Each folding arm of our farm drone is held open by a band, drawn shut by a plastic hand lever. The lever cannot carry the band's pull, so design the part that does, one inside each cheek.

Datum is the centre of the fixed 6 mm pin that you catch; y points toward the band, z up. The lever turns on a 6 mm pin at y 24, z −4. A 4 mm pin at y −17, z −1.5 ties you to the lever. The lever lifts through 72° to open, and your part must then come off the fixed pin upward.

Room: 3.5 mm between the lug and the cheek. The lever's roof runs from y −36, z −5 over y −5, z 11 to y 36, z 5.5, with the middle corner rounded to a 26 mm radius. Below you, the hinge's barrel rises to z −9.

The pull is 0.8 kN, shared by two plates. It must keep the lever shut, not open it. Expect fertiliser dust and daily hosing. We need 80,000 a year.

The part is a flat profile with a hook and two holes, so at 80,000 a year it is pierced and blanked from 3.04 mm strip. Stainless 420 resists the washing well only once it is hardened, so the plates are hardened after blanking; this also protects the flank that rubs on the pin. Fertiliser salts can still pit it where they are not hosed off.

The hook's flank leans 5°. The pull therefore acts along a line that passes 1.9 mm above the lever's pivot, and this turns the lever toward shut. The mouth widens from 6.7 mm at its roof to about 11 mm at the lower edge, so it finds the pin and clears it when the lever lifts.

The weakest place is the 5.8 mm of steel above the mouth. Each plate carries 400 N about 6 mm off that section's middle: 23 MPa of tension plus 143 MPa of bending, about 165 MPa in all. That is low for this steel.

The holes are 6.1 and 4.1 mm, which leaves 0.1 mm of play on the 6 and 4 mm pins.

The model, in CadQuery:

```python
"""Hook plate. One inside each cheek of the lever carries the band's pull from pin to pin.
y and z point as in the brief, but the origin lies 43 mm below the fixed pin's centre; x runs through the thickness."""

import math
import cadquery as cq

LUG_Z = 43
HOOK_THICK, HOOK_FLANK, HOOK_KEY = 3.04, 5, (-17, 41.5)
LEVER_PIVOT = (24, 39)


def sin(angle):
    return math.sin(math.radians(angle))


def cos(angle):
    return math.cos(math.radians(angle))


def pad(*points):
    """A plate of the hook's thickness through (y, z) or (y, z, corner radius)."""
    solid = cq.Workplane("YZ").polyline([p[:2] for p in points]).close().extrude(HOOK_THICK)
    for y, z, radius in (p for p in points if len(p) > 2):
        corner = cq.selectors.NearestToPointSelector((HOOK_THICK / 2, y, z))
        solid = solid.edges(corner).fillet(radius)
    return solid


def hook_mouth():
    """Its flank is steeper than the arc about the lever's pivot, so that the pull lies 2 mm past centre and holds the lever shut."""
    flank = lambda z: (z - LUG_Z) * sin(HOOK_FLANK) / cos(HOOK_FLANK) - 3 / cos(HOOK_FLANK)
    roof = LUG_Z + 3.05
    return pad((flank(36.5) - 3, 30), (flank(36.5), 36.5), (flank(roof), roof, 2), (4, roof, 2), (7, 30))


def hook_plate():
    y, z = LEVER_PIVOT
    plate = pad((-24, 34.2, 3), (y - 10, 34.2), (y + 7, z - 7, 6), (y + 7, z + 9, 5), (-5, 52.8, 24), (-24, 43, 3))
    pivot_hole = cq.Workplane("YZ").center(y, z).circle(6.1 / 2).extrude(HOOK_THICK)
    key_hole = cq.Workplane("YZ").center(*HOOK_KEY).circle(4.1 / 2).extrude(HOOK_THICK)
    return plate.cut(hook_mouth()).cut(pivot_hole).cut(key_hole)


result = hook_plate()
```
